- End of a camera robot's forearm: holds the tilting head and both its motors.
- Datum: tilt axis along z at x = y = 0; the forearm lies toward −x.
- Forearm flange: face x = −545, pilot 128, eight M6 on 146; 108 cable bore.
- Head: swings between z = ±57, needs free space back to x = −125. Its cables come through there.
- Reducers for tilt and roll, one per side: seats z = ±72, body 86, flange 110, eight M5 on 98.
- Motors, 60 square, 135 long, crosswise from the side faces at z = ±84, y = 66: left x = −277, right x = −384. Plates with M5 at ±51, ±26.
- Belt covers close both side faces, M4.
- Connector panel: face y = 134, x = −452 to −230.
- Load: 0.9 kN·m at the flange. 25 a year, light.

Each motor fills 135 of the 168 between the side faces, so the two lie one behind the other and the housing becomes long: 613, by 219 high. It is one hollow A356 casting, T6, with a single core. The belly's walls are 9 and the side walls 12.

At the front it opens into a fork. The slot is 120 wide, 3 clear of the head on each side, and the cheeks are 24 thick. Each reducer sits 12 deep in its cheek, so its flange doesn't stand out toward the belt.

Windows of 84 by 66 let the motors in from the sides and leave room to slide them when a belt is tensioned. The panel's window on top gives access to the wiring, and a 56 mm hole leads the head's cables into the fork.

At the flange, 0.9 kN·m pulls the outermost M6 with 4 × 900/(8 × 0.146) = 3.1 kN, well below its preload.

Clamp holes of 8 through the side walls hold the casting for milling.

The part in CadQuery (millimetres):

```python
"""Wrist housing."""

import math
import cadquery as cq

DRAFT, STOCK = 2, 3  # of the castings
WAVE_5_FLANGE, WAVE_5_BODY, WAVE_5_CASE = 110, 86, (8, 98)
BELT_PITCH = 5
BELT_5 = dict(length=710, teeth=(24, 32))
BELT_6 = dict(length=900, teeth=(24, 24))
SPINDLE_PILOT = 128
FORE_TUBE, FORE_WALL = 120, 6
SLEEVE_FLANGE, SLEEVE_BOLTS = 158, (8, 146)  # the tube's thicker front end
COLLAR_X, FORK_ROOT, CHEEK = -545, -125, (60, 84)
COVER = [(0, 0, 68), (-235, 72, 60), (-440, 92, 40), (-490, 0, 18), (-260, -413, -400)]
COVER_SCREW_IN = 7
BELLY = [(-535, 70, -70, 70, 2), (-480, 70, -70, 72, 2.1), (-425, 75, -79, 78, 2.4), (-370, 78, -85, 80, 2.6), (-315, 77, -77, 75, 2.6), (-260, 74, -60, 66, 2.6), (-205, 68, -47, 56, 2.6), (-150, 62, -41, 48, 2.6), (-95, 52, -36, 42, 2.6)]
WRIST_WALL, WRIST_MOTOR_Y, WAVE_SEAT = 9, 66, 72
MOTOR_PLATE_SLOTS = (51, 26)
MOTOR_WINDOW = (84, 66)
PANEL_X, PANEL_HALF, PANEL_Y, PANEL_WINDOW = (-452, -230), 70, 134, (-432, -256, 46)
PANEL_SCREWS = [(x, v) for x in (-432, -341, -250) for v in (-63, 63)]
FRONTAL = cq.Plane.named("XY")
UPRIGHT = cq.Plane((0, 0, 0), (1, 0, 0), (0, 1, 0))  # square to a link's y
AXIAL = cq.Plane.named("YZ")  # square to a link's x


def polar(r, angle, centre=(0, 0)):
    return centre[0] + r * math.cos(math.radians(angle)), centre[1] + r * math.sin(math.radians(angle))


def ring(pattern):
    """The points of a bolt circle (count, diameter); the first lies half a step from x."""
    count, pcd = pattern
    return [polar(pcd / 2, 180 / count + 360 / count * k) for k in range(count)]


def corners(x, y, centre=(0, 0)):
    return [(centre[0] + sx * x, centre[1] + sy * y) for sx, sy in ((1, 1), (-1, 1), (-1, -1), (1, -1))]


def hull(circles, grow=0):
    """A wire round circles (x, y, radius), anticlockwise, joined by tangents; a negative radius is a hollow."""
    circles, normals, runs = [(x, y, r + grow) for x, y, r in circles], [], []
    for (x0, y0, r0), (x1, y1, r1) in zip(circles, [*circles[1:], circles[0]]):
        normals.append(math.degrees(math.atan2(y1 - y0, x1 - x0) - math.acos((r0 - r1) / math.hypot(x1 - x0, y1 - y0))))
    for (x, y, r), a, b in zip(circles, [normals[-1], *normals], normals):
        sweep = (b - a) % 360 if r > 0 else -((a - b) % 360)
        runs.append([polar(r, a + sweep * f, (x, y)) for f in (0, 0.5, 1)])
    wire = cq.Workplane("XY").moveTo(*runs[0][0])
    for (_, middle, end), after in zip(runs, [*runs[1:], runs[0]]):
        wire = wire.threePointArc(middle, end).lineTo(*after[0])
    return wire.close()


def rounded(w, h, r, centre=(0, 0)):
    return cq.Sketch().push([centre]).rect(w, h).reset().vertices().fillet(r)


def block(x, y, z):
    size = [abs(b - a) for a, b in (x, y, z)]
    return cq.Workplane("XY").box(*size).translate((sum(x) / 2, sum(y) / 2, sum(z) / 2))


def rod(d, z0, z1, at=((0, 0),), plane=FRONTAL):
    return cq.Workplane(plane).workplane(offset=z0).pushPoints(list(at)).circle(d / 2).extrude(z1 - z0)


def prism(sketch, z0, z1, plane=FRONTAL, taper=0):
    """Extrudes a sketch from the height z0 to z1; with a taper it narrows on its way."""
    return cq.Workplane(plane).workplane(offset=z0).placeSketch(sketch).extrude(z1 - z0, taper=taper)


def lead_in(d, z, way, plane=FRONTAL, size=0.5):
    """The chamfer at the mouth of a bore; way is 1 if the mouth looks along the plane's normal."""
    return cq.Workplane(obj=cq.Solid.makeCone(d / 2 + size, d / 2, size, plane.zDir * z, plane.zDir * -way))


def collar():
    """A cast round whose axis lies in the parting: its ends are drafted from there."""
    r, low, high = SLEEVE_FLANGE / 2 + 1, COLLAR_X - 4, COLLAR_X + 26
    fall = r * math.tan(math.radians(1.2))
    drafted = (
        cq.Workplane("XY")
        .polyline([(low + fall, -r), (low + 0.01, 0), (low + fall, r), (high - fall, r), (high - 0.01, 0), (high - fall, -r)])
        .close()
        .extrude(r, both=True)
    )
    turn = math.degrees(math.atan2(SLEEVE_FLANGE / 2 - 66, 5))
    centre = (COLLAR_X + 21 - 3 * math.tan(math.radians(turn / 2)), SLEEVE_FLANGE / 2 - 3)
    start, middle, end = [polar(3, 90 - turn * f, centre) for f in (1, 0.5, 0)]
    return (
        cq.Workplane("XY")
        .moveTo(low, 0)
        .lineTo(high, 0)
        .lineTo(high, 66)
        .lineTo(*start)
        .threePointArc(middle, end)
        .lineTo(low, SLEEVE_FLANGE / 2)
        .close()
        .revolve(360, (0, 0), (1, 0))
        .intersect(drafted)
    )


def belt_centres(belt):
    (small, large), free = belt["teeth"], belt["length"] - sum(belt["teeth"]) * BELT_PITCH / 2
    return (free + math.sqrt(free**2 - 8 * ((large - small) * BELT_PITCH / math.tau) ** 2)) / 4


def belt_x(belt):
    """Where the belt's length puts a wrist motor."""
    return -round(math.sqrt(belt_centres(belt) ** 2 - WRIST_MOTOR_Y**2), 1)


def belly_section(x, half, low, high, fullness, wall=0):
    """A rounded section whose widest line lies on the parting."""
    edges = []
    for rise in (high - wall, low + wall):
        turns = [math.pi * k / 10 for k in range(11)]
        reach = [(abs(math.cos(t)) ** fullness + abs(math.sin(t)) ** fullness) ** (-1 / fullness) for t in turns]
        points = [cq.Vector(x, rise * r * math.sin(t), (half - wall) * r * math.cos(t)) for t, r in zip(turns, reach)]
        way, lean = math.copysign(1, rise), math.tan(math.radians(DRAFT))
        edges.append(cq.Edge.makeSpline(points, [cq.Vector(0, way, -lean), cq.Vector(0, -way, -lean)]))
    return cq.Wire.assembleEdges(edges)


def belly(wall=0):
    return cq.Workplane(obj=cq.Solid.makeLoft([belly_section(*row, wall) for row in BELLY]))


def cover_screws():
    """The points of the screw line that lie nearest to the spots."""
    rim = hull(COVER, -COVER_SCREW_IN).val().Edges()
    spots = [(43, 43), (43, -43), (-130, 95), (-130, -25), (-342, 125), (-290, -6), (-482, 62), (-470, -10)]
    screws = []
    for x, y in spots:
        spot, vertex = cq.Vector(x, y, 0), cq.Vertex.makeVertex(x, y, 0)
        edge = min(rim, key=lambda e: e.distance(vertex))
        if edge.geomType() == "CIRCLE":
            centre = edge.arcCenter()
            near = centre + (spot - centre).normalized() * edge.radius()
        else:
            start = edge.startPoint()
            along = (edge.endPoint() - start).normalized()
            near = start + along * (spot - start).dot(along)
        screws.append((round(near.x, 1), round(near.y, 1)))
    return screws


def parted_slot(x0, x1, half, high):
    """The sand between two cheeks: it widens from the parting, up and down."""
    grow = high * math.tan(math.radians(DRAFT))
    mouth = rounded(x1 - x0 + 2 * grow, 2 * (half + grow), 12 + grow, ((x0 + x1) / 2, 0))
    return prism(mouth, -high, 0, UPRIGHT, taper=DRAFT).mirror("XZ", union=True)


def wrist_blank():
    lean = math.tan(math.radians(1.2))
    side = [(-80, CHEEK[1] + 5 - 80 * lean), (0, CHEEK[1] + 5), (140, CHEEK[1] + 5 - 140 * lean)]
    sides = (
        cq.Workplane("YZ", origin=(-600, 0, 0))
        .polyline(side + [(y, -z) for y, z in side[::-1]])
        .close()
        .extrude(700)
    )
    pad = rounded(PANEL_X[1] - PANEL_X[0] - 6, 2 * PANEL_HALF + 4, 10, (sum(PANEL_X) / 2, 0))
    return (
        hull(COVER)
        .extrude(100, both=True)
        .intersect(sides)
        .union(belly())
        .union(collar())
        .union(prism(pad, PANEL_Y - 10, PANEL_Y + STOCK, UPRIGHT, taper=DRAFT))
        .cut(parted_slot(FORK_ROOT, 120, CHEEK[0], 130))
    )


def wrist_room():
    x0, x1, half = PANEL_WINDOW
    return (
        hull(COVER, -WRIST_WALL - 2)
        .extrude(CHEEK[1] - 12, both=True)
        .union(belly(WRIST_WALL))
        .cut(block((FORK_ROOT - 16, 100), (-100, 150), (-100, 100)))
        .cut(block((-600, COLLAR_X + 28), (-100, 150), (-100, 100)))
        .union(rod(FORE_TUBE - 2 * FORE_WALL, COLLAR_X - 10, COLLAR_X + 40, plane=AXIAL))
        .union(rod(56, FORK_ROOT - 30, FORK_ROOT + 6, plane=AXIAL))
        .union(prism(rounded(x1 - x0, 2 * half, 12, ((x0 + x1) / 2, 0)), 100, PANEL_Y + STOCK, UPRIGHT))
    )


WRIST_SIDES = [(-1, BELT_5), (1, BELT_6)]  # the left side, at -z, drives the tilt, the right side the roll
WRIST_CLAMP_HOLE = 8  # screws through the side walls hold the casting while it is milled
WRIST_CLAMPS = {side: [(belt_x(belt), WRIST_MOTOR_Y + y) for y in (-18, 18)] for side, belt in WRIST_SIDES}  # in that side's window
WRIST_FRONT_CLAMPS = [(-165, 5), (-165, 70)]

p = (
    wrist_blank()
    .cut(wrist_room())
    .cut(block((-600, COLLAR_X), (-100, 100), (-100, 100)))
    .cut(block((-500, 0), (PANEL_Y, PANEL_Y + 10), (-100, 100)))
    .cut(rod(SPINDLE_PILOT, COLLAR_X, COLLAR_X + 4, plane=AXIAL))
    .cut(lead_in(SPINDLE_PILOT, COLLAR_X, -1, AXIAL))
    .cut(rod(6, COLLAR_X, COLLAR_X + 16.5, ring(SLEEVE_BOLTS), AXIAL))
    .cut(rod(5, PANEL_Y, PANEL_Y - 16, PANEL_SCREWS, UPRIGHT))
)
for side, belt in WRIST_SIDES:
    face, motor = side * CHEEK[1], (belt_x(belt), WRIST_MOTOR_Y)
    p = (
        p.cut(block((-600, 100), (-100, 150), (face, face + side * 10)))
        .cut(rod(WAVE_5_FLANGE + 1, face, side * WAVE_SEAT))
        .cut(rod(WAVE_5_BODY, face, side * (CHEEK[0] - 2)))
        .cut(lead_in(WAVE_5_BODY, side * WAVE_SEAT, side))
        .cut(rod(5, face, side * (CHEEK[0] - 2), ring(WAVE_5_CASE)))
        .cut(prism(rounded(*MOTOR_WINDOW, 8, motor), face, face - side * 20))
        .cut(rod(5, face, face - side * 14, corners(*MOTOR_PLATE_SLOTS, motor)))
        .cut(rod(4, face, face - side * 11, cover_screws()))
        .cut(rod(WRIST_CLAMP_HOLE, 0, face, WRIST_CLAMPS[-side] + WRIST_FRONT_CLAMPS))
    )

result = p
```
